- Closes the mouth of a survey drone's wing-root fairing, where the removable wing plugs in, and gives the parachute harness its hold.
- Datum: the root's leading edge on the chord line; y aft along the chord, z up and square to it. The chord stands 1.6 degrees nose-up in the fuselage; the harness's notch is level with the fuselage.
- Fairing mouth, inside: chord 304 mm, from 34 above to 9 below the chord line. 
- Joiner tube 19.9 mm at (138, 7.5); it is carried by a sleeve that ends on the rib's inner face.
- Wing pins 8 mm at (43, 8) and (243, 5.6); lock stud 8 mm at (106, 12).
- Electrical plug 30 x 12 mm at (193, 10).
- Foam gasket on the outer face, 3.5 mm thick, squeezed to 2.5 mm by the wing's root rib, which has no windows.
- Harness: 6 mm shackle pin above the skin, through a notch 40.8 mm long centred on y 149; 300 N upward.
- Wing torque: 15 N m, partly through the wing's skins to both pins, partly through an arm on its main spar, which turns about the joiner's axis and bears on the front pin alone.
- Outdoors, in rain. 400 a year.

One flat plate can do all of this, so it is laser-cut from 2 mm 6061-T6 and anodised against the rain. The pins stand 200 mm apart, so 15 N m through the skins alone puts 75 N on each. Through the arm alone it puts 158 N on the front pin, 95 mm from the joiner's axis: at worst just under 10 MPa of bearing on an 8 mm pin, which is little for 6061-T6.

The harness lug is part of the plate, with no joint to fail. It is 40 mm long, to pass the notch, and has three 7 mm holes, so the shackle can be moved fore and aft. Above a hole 4.5 mm of metal remains: 300 N over two shear planes of 4.5 x 2 mm is 17 MPa.

Pins and stud get 8.2 mm holes. The joiner's hole is 20.2 mm, loose enough to leave the joiner's fit to the sleeve. Three windows with 5 mm corners save weight between the holes; the gasket runs round them and the wing's root rib covers them, which keeps the rain out. The outline stops just short of the trailing edge, where the section runs out to a sliver.

The model, in build123d:

```python
"""Fairing rib. In the wing's frame. It closes the fairing and rings the joiner; its lug takes a parachute's harness."""

from bisect import bisect
from functools import cache
from math import asin, atan2, cos, degrees, hypot, pi, radians, sin, sqrt, tan, tanh
from build123d import *

BODY_WALL = 0.8
WING_WALL = 0.4
BOND = 0.12  # glue line
SEAM = 0.08  # each half shell ends this far from its parting plane
ROUTER_R = 1.6  # left by a 3 mm cutter
HALF_SPAN = 1250
ROOT_X = 121
WING_Y, WING_Z = 397, 283
INCIDENCE = 1.6
WING_THINNING = 0.18  # the section is this much thinner at the tip
WING_EDGE = [(ROOT_X, 0), (330, 21), (520, 43), (710, 70), (860, 98), (1005, 136), (1135, 185), (1196, 220), (1230, 259), (HALF_SPAN, 320)]
WING_TRAIL = (306, 338)
WING_SECTION = [(0, 0, 0), (0.005, 0.016, 0.011), (0.02, 0.034, 0.019), (0.05, 0.056, 0.025), (0.1, 0.080, 0.029), (0.2, 0.105, 0.030), (0.3, 0.114, 0.029),
                (0.4, 0.113, 0.027), (0.5, 0.104, 0.024), (0.6, 0.089, 0.020), (0.7, 0.069, 0.015), (0.8, 0.046, 0.010), (0.9, 0.023, 0.005), (1, 0, 0)]
AILERON = ((567, 66), (1097, 48))  # span station and chord at each end
AILERON_TRAVEL = 20
AILERON_DROOP = (4, 0)  # left, right
AILERON_SERVO = (186, 82)  # along the hinge to the rod, and ahead of the hinge to the servo's shaft
AILERON_HORN = 32
BOOM_X, BOOM_Z = 428, 282
BOOM_Y = (425, 716)
BOOM_D = 28
BLISTER_Y = (BOOM_Y[0] - WING_Y + 0.5, BOOM_Y[1] - WING_Y - 0.6)  # the fairing over the boom, in the wing's frame
ROTOR_CANT = 7
PLAY = 0.2  # in slots, and round what is bonded into a cut hole
COUPLING = 15  # from the boom tube's end
STUB_Z = -27
STUB_HOLE = 7
SPAR = (138, 7.5)
SPAR_BORE = 20
PINS = [(43, 8), (243, 5.6)]
PIN_D = 8
STUD = (106, 12)
ROOT_PLUG = (193, 10)
PLUG_SIZE = (30, 12, 12)
ROOT_WINDOWS = [(75, 12, 38, 24), (164, 13, 14, 22), (224, 8, 16, 14)]
SURFACE_GAP = 1.2
AILERON_WALL = 0.5
TAPE = (16, 0.12)
HORN_T, HORN_ROOT, HORN_EYE = 2, 13, 3.5
SERVO_LID = ((-36, 7), (-18, 32), 1)
ROOT_RIB_T = 2
LUG_Y, LUG_TOP, LUG_HOLE = (527, 567), 330, 7


def curve(xs, ys):
    """The natural cubic spline through the points, as a function."""
    h = [b - a for a, b in zip(xs, xs[1:])]
    rate = [(b - a) / d for a, b, d in zip(ys, ys[1:], h)]
    lean, load = [0], [0]
    for i in range(1, len(h)):
        pivot = 2 * (h[i - 1] + h[i]) - h[i - 1] * lean[-1]
        load.append((6 * (rate[i] - rate[i - 1]) - h[i - 1] * load[-1]) / pivot)
        lean.append(h[i] / pivot)
    bend = [0]
    for a, b in zip(lean[::-1], load[::-1]):
        bend.insert(0, b - a * bend[0])

    def at(x):
        i = min(max(bisect(xs, x) - 1, 0), len(h) - 1)
        t = x - xs[i]
        return ys[i] + t * (rate[i] - h[i] * (2 * bend[i] + bend[i + 1]) / 6) + t * t * bend[i] / 2 + t ** 3 * (bend[i + 1] - bend[i]) / (6 * h[i])
    return at


def solve(f, low, high):
    """Where f passes zero between low and high."""
    rising = f(low) < 0
    for _ in range(36):
        middle = (low + high) / 2
        low, high = (middle, high) if (f(middle) < 0) == rising else (low, middle)
    return low


def steps(start, end, count):
    return [start + (end - start) * k / count for k in range(count + 1)]


def spline(points, closed=False):
    return Edge.make_spline(points, periodic=closed, parameters=list(range(len(points) + closed)))


def lines(*points):
    return [Edge.make_line(a, b) for a, b in zip(points, points[1:])]


def arcs(points):
    """A chain of arcs through an odd number of points."""
    return [Edge.make_three_point_arc(*points[k:k + 3]) for k in range(0, len(points) - 2, 2)]


def block(x, y, z):
    """A box from its three ranges."""
    return Solid.make_box(x[1] - x[0], y[1] - y[0], z[1] - z[0], Plane((x[0], y[0], z[0])))


def at(origin, z=(0, 0, 1), x=None):
    """A place from its origin, its z axis and its x axis."""
    return Plane(origin, x_dir=x or ((1, 0, 0) if abs(Vector(z).normalized().X) < 0.9 else (0, 1, 0)), z_dir=z).location


def spot(place, *point):
    return (place * Pos(*point)).position


def way(place, *direction):
    return spot(place, *direction) - place.position


class Panel:
    """A flying surface with its control surface; side 1 is the upper skin and -1 the lower."""

    def __init__(self, place, wall, flap_wall, edge, trail, section, thinning, flap, travel, droop, servo, horn):
        self.place, self.wall, self.root, self.tip, self.trail = place, wall, edge[0][0], edge[-1][0], trail
        self.edge = curve([self.sweep(x) for x, _ in edge], [y for _, y in edge])
        self.heights = {side: curve([sqrt(r[0]) for r in section], [r[i] for r in section]) for side, i in ((1, 1), (-1, 2))}
        self.thinning, self.flap, self.flap_wall, self.travel, self.droop, self.servo, self.horn = thinning, flap, flap_wall, travel, droop, servo, horn
        ends = [Vector(x, self.te(x) - chord, self.inside(x, self.te(x) - chord, 1) - BOND) for x, chord in flap]
        middle = (ends[0] + ends[1]) / 2
        aft = Vector(0, 30, self.inside(middle.X, middle.Y + 30, 1) - self.inside(middle.X, middle.Y, 1))
        self.hinge = at(ends[0], (ends[1] - ends[0]).cross(aft), ends[1] - ends[0])  # x along the hinge, z square to the upper skin
        self.hinge_length = (ends[1] - ends[0]).length

    def sweep(self, x):
        return asin(min((x - self.root) / (self.tip - self.root), 1) * 0.999)

    def le(self, x):
        return self.edge(self.sweep(x))

    def te(self, x):
        return self.trail[0] + (self.trail[1] - self.trail[0]) * (x - self.root) / (self.tip - self.root)

    def point(self, x, u, side, outer):
        """The point at share u of the chord on the outside or the inside of a skin."""
        sweep = self.le(x) - self.le(x - 1)
        slant = hypot(1, sweep) - sweep * (x - self.root) / (self.tip - self.root)
        le, te = (self.le(x), self.te(x)) if outer else (self.le(x) + 0.8 * self.wall * slant, self.te(x) - self.wall)  # the sheet thins round the nose
        thin = 0.15 + 0.85 * tanh((self.sweep(self.tip) - self.sweep(x)) * sqrt((self.tip - self.root) / 12))  # the tip rounds off
        thin *= 1 - self.thinning * (x - self.root) / (self.tip - self.root)
        nose = tanh(sqrt(u) / 0.12)
        skin = (self.wall + 0.1) * nose ** 2 if outer else 0.4 * nose - 0.3
        return Vector(x, le + u * (te - le), side * (SEAM + (self.te(x) - self.le(x)) * thin * self.heights[side](sqrt(u)) + skin))

    def inside(self, x, y, side):
        le, te = (self.point(x, u, side, False).Y for u in (0, 1))
        return self.point(x, min(max((y - le) / (te - le), 0), 1), side, False).Z

    def loft(self, side, outer):
        """A skin's outer body, or the room inside it, which runs on past the root and the parting."""
        wires = []
        for share in steps(1, 0, 24):
            out = cos(pi / 2 * (0.03 + share * (0.42 + 0.55 * share))) / cos(pi / 2 * 0.03)  # closer together toward the tip
            station = self.root + (self.tip - self.root) * out - (0 if outer else 4 * (1 - out))
            x = station - (0 if outer else 0.6 * self.wall * out)
            points = [Vector(x, p.Y, p.Z) for p in (self.point(station, 1 - cos(a), side, outer) for a in steps(0, pi / 2, 16))]
            if outer:
                foot = [Vector(x, points[-1].Y, points[0].Z)]
            else:
                foot = [Vector(x, points[k].Y + lean, -3 * side) for k, lean in ((-1, 0.4), (0, -0.4))]
            wires.append(Wire([spline(points), *lines(points[-1], *foot, points[0])]))
        return Solid.make_loft(wires)


WING = Panel(Pos(0, WING_Y, WING_Z) * Rot(-INCIDENCE, 0, 0), WING_WALL, AILERON_WALL, WING_EDGE, WING_TRAIL, WING_SECTION, WING_THINNING, AILERON, AILERON_TRAVEL, AILERON_DROOP, AILERON_SERVO, AILERON_HORN)


def root_point(turn):
    """A point on the inside of the root fairing's mouth: turn is 0 at the leading edge and pi at the trailing edge."""
    u, side = (1 - cos(turn)) / 2, 1 if sin(turn) > 0 else -1
    chord = WING_TRAIL[0] - 2 * BODY_WALL
    high = (chord * WING.heights[side](sqrt(u)) - 0.35 * tanh(sqrt(u) / 0.12) + 1.5 * u ** 4) * tanh(sqrt(1 - u) / 0.08)
    return spot(WING.place, ROOT_X, BODY_WALL + u * chord, side * high)


def boom_blister(side, radius, past=3):
    """The fairing over the boom tube, in the wing's frame: round on top, with drafted flanks."""
    lean = radians(4)
    edge = Vector(radius * cos(lean), 0, side * radius * sin(lean))
    foot = edge + Vector(16 * tan(lean), 0, -side * 16)
    other = [Vector(-p.X, 0, p.Z) for p in (foot, edge)]
    section = Face(Wire([Edge.make_three_point_arc(other[1], (0, 0, side * radius), edge), *lines(edge, foot, *other)]))
    solid = Solid.extrude(section, (0, BOOM_Y[1] - BOOM_Y[0] + 2 * past, 0))
    return solid.moved(WING.place.inverse() * Pos(BOOM_X, BOOM_Y[0] - past, BOOM_Z))


def half_space(side, start):
    return block((-2000, 2000), (-500, 2000), sorted((side * start, side * 200)))


@cache
def panel_room(panel, side):
    """The inside of a skin, running past every rim."""
    with BuildPart() as room:
        add(panel.loft(side, False))
        if panel is WING:
            add(boom_blister(side, BOOM_D / 2 + BOND) & half_space(side, -2.5))
    return room.part


@cache
def panel_skin(panel, side):
    with BuildPart() as skin:
        add(panel.loft(side, True))
        if panel is WING:
            add(boom_blister(side, BOOM_D / 2 + BOND + WING_WALL) & block((0, HALF_SPAN), BLISTER_Y, sorted((side * SEAM, side * 50))))
        add(panel_room(panel, side), mode=Mode.SUBTRACT)
    return skin.part


def outline(*runs):
    """A face from runs of points. A run of three or more is a chain of arcs, and straight lines join the runs."""
    edges = []
    for run, following in zip(runs, runs[1:] + runs[:1]):
        run = [Vector(*p) for p in run]
        edges += arcs(run) if len(run) > 2 else lines(*run)
        if (run[-1] - Vector(*following[0])).length > 1e-6:
            edges += lines(run[-1], Vector(*following[0]))
    return Face(Wire(edges))


def mean(span):
    return (span[0] + span[1]) / 2


def extent(span):
    return abs(span[1] - span[0])


ARMS = [at((side * BOOM_X, y + end * COUPLING, BOOM_Z), (0, end, 0), (-end * cos(radians(ROTOR_CANT)), 0, end * side * sin(radians(ROTOR_CANT))))
        for side in (1, -1) for y, end in zip(BOOM_Y, (-1, 1))]


def root_holes():
    """What passes both ribs of a wing root."""
    with Locations(*PINS, STUD):
        Circle((PIN_D + PLAY) / 2, mode=Mode.SUBTRACT)
    with Locations(ROOT_PLUG):
        Rectangle(PLUG_SIZE[0] + PLAY, PLUG_SIZE[1] + PLAY, mode=Mode.SUBTRACT)


def root_windows():
    for y, z, *size in ROOT_WINDOWS:
        with Locations((y, z)):
            RectangleRounded(*size, 5, mode=Mode.SUBTRACT)


def mouth_outline(inset, share):
    """The inside of the root fairing's mouth in the wing's frame, for that share of the way round to its trailing edge."""
    def side(sign):
        turns = [sign * pi * share * step ** 1.35 for step in steps(0, 1, 14)]
        points = [spot(WING.place.inverse(), *root_point(turn)) for turn in turns]
        return [(p.Y + inset, p.Z - sign * inset * (k > 0)) for k, p in enumerate(points)]
    return outline(side(1)[::-1], side(-1))


def surface_corners(panel, inset):
    """A control surface in plan, in the panel's frame: its two ends on the hinge, then on the trailing edge."""
    start, span = panel.hinge.position, way(panel.hinge, 1, 0, 0)
    ends = (panel.flap[0][0] + inset, panel.flap[1][0] - inset)
    return [start + span * ((x - start.X) / span.X) for x in ends] + [Vector(x, panel.te(x), SEAM + panel.wall) for x in ends[::-1]]


def surface_cut(panel):
    """What is routed out of both skins for the control surface."""
    corners = [(p.X, p.Y + shift) for p, shift in zip(surface_corners(panel, 0), (-0.3, -0.3, 8, 8))]
    with BuildSketch(mode=Mode.PRIVATE) as cut:
        Polygon(*corners, align=None)
        fillet(cut.vertices(), ROUTER_R)
    return cut.sketch


def lid_opening(link, grow=0.5):
    """The servo's opening in plan."""
    xs, ys, _ = SERVO_LID
    middle, span = spot(link.seat, mean(xs), mean(ys), 0), way(link.seat, 1, 0, 0)
    with BuildSketch(mode=Mode.PRIVATE) as opening:
        with Locations((middle.X, middle.Y)):
            RectangleRounded(extent(xs) + 2 * grow, extent(ys) + 2 * grow, 3.5, rotation=degrees(atan2(span.Y, span.X)))
    return opening.sketch


STUB_SEAT = Pos(0, -BOOM_D / 2, STUB_Z) * Rot(90, 0, 0)  # in an arm's frame


def stub_holes():
    """Round the heads of the stubs' screws, in plan."""
    with BuildSketch(mode=Mode.PRIVATE) as holes:
        with Locations(*[(p.X, p.Y) for arm in ARMS[:2] for p in [spot(WING.place.inverse() * arm * STUB_SEAT, 0, 0, WING_WALL)]]):
            Circle(STUB_HOLE / 2)
    return holes.sketch


@cache
def skin(link, side):
    cuts = [surface_cut(link.panel)] + [lid_opening(link)] * (side < 0) + [stub_holes()] * (side < 0 and link.panel is WING)
    with BuildPart() as shell:
        add(panel_skin(link.panel, side))
        for cut in cuts:
            extrude(cut, amount=60, both=True, mode=Mode.SUBTRACT)
    return shell.part


def surface_planes(link):
    """The faces of a surface's shell, with their normals outward: nose, underside and both ends."""
    panel, into = link.panel, link.panel.hinge.inverse()
    corners = surface_corners(panel, SURFACE_GAP)
    middle = (corners[0] + corners[1]) / 2
    deepest = spot(into, middle.X, middle.Y, panel.inside(middle.X, middle.Y, -1) - panel.wall)
    outer, inner = (Vector(p.X, p.Y, -TAPE[1]) for p in (spot(into, *corner) for corner in corners[2:]))
    planes = [Plane((0, 1, -TAPE[1]), z_dir=(0, -cos(radians(link.lean)), -sin(radians(link.lean)))), Plane(inner, z_dir=(outer - inner).cross(deepest - inner))]
    return planes + [Plane(spot(into, *corner), z_dir=way(into, end, 0, -tan(radians(4)))) for corner, end in zip(corners, (-1, 1))]


def underside(link, y):
    """How deep the surface's underside lies at its horn."""
    plane = surface_planes(link)[1]
    return plane.origin.Z - ((link.panel.servo[0] - plane.origin.X) * plane.z_dir.X + (y - plane.origin.Y) * plane.z_dir.Y) / plane.z_dir.Z


def horn_root(link):
    """The horn starts behind the shell's rounded nose."""
    start = round(solve(lambda y: y - 1 + underside(link, y) * tan(radians(link.lean)), 0, 40)) + 4
    return start, start + HORN_ROOT


def horn(link):
    start, end = horn_root(link)
    eye = link.eye(link.tilt)
    with BuildPart() as lever:
        with BuildSketch(Plane.YZ):
            foot = [(y, underside(link, y) - 0.3) for y in (start, end)]
            Polygon((start, 0), foot[0], *[(eye.Y + HORN_EYE * cos(radians(a)), eye.Z + HORN_EYE * sin(radians(a))) for a in (150, -40)], foot[1], (end, 0), align=None)
            with Locations((eye.Y, eye.Z)):
                Circle(HORN_EYE)
                Circle(2 / 2, mode=Mode.SUBTRACT)  # M2
        extrude(amount=HORN_T / 2, both=True)
    return lever.part


top = spot(WING.place.inverse(), 0, mean(LUG_Y), LUG_TOP)
with BuildPart() as rib:
    with BuildSketch(Plane.YZ):
        add(mouth_outline(0.1, 0.93))
        with Locations(Location((top.Y, top.Z), INCIDENCE)):
            RectangleRounded(extent(LUG_Y), 30, 4, align=(Align.CENTER, Align.MAX))
            with Locations((0, -8)), GridLocations(12, 0, 3, 1):
                Circle(LUG_HOLE / 2, mode=Mode.SUBTRACT)
        root_holes()
        root_windows()
        with Locations(SPAR):
            Circle((SPAR_BORE + PLAY) / 2, mode=Mode.SUBTRACT)
    extrude(amount=ROOT_RIB_T / 2, both=True)

result = rib.part
```
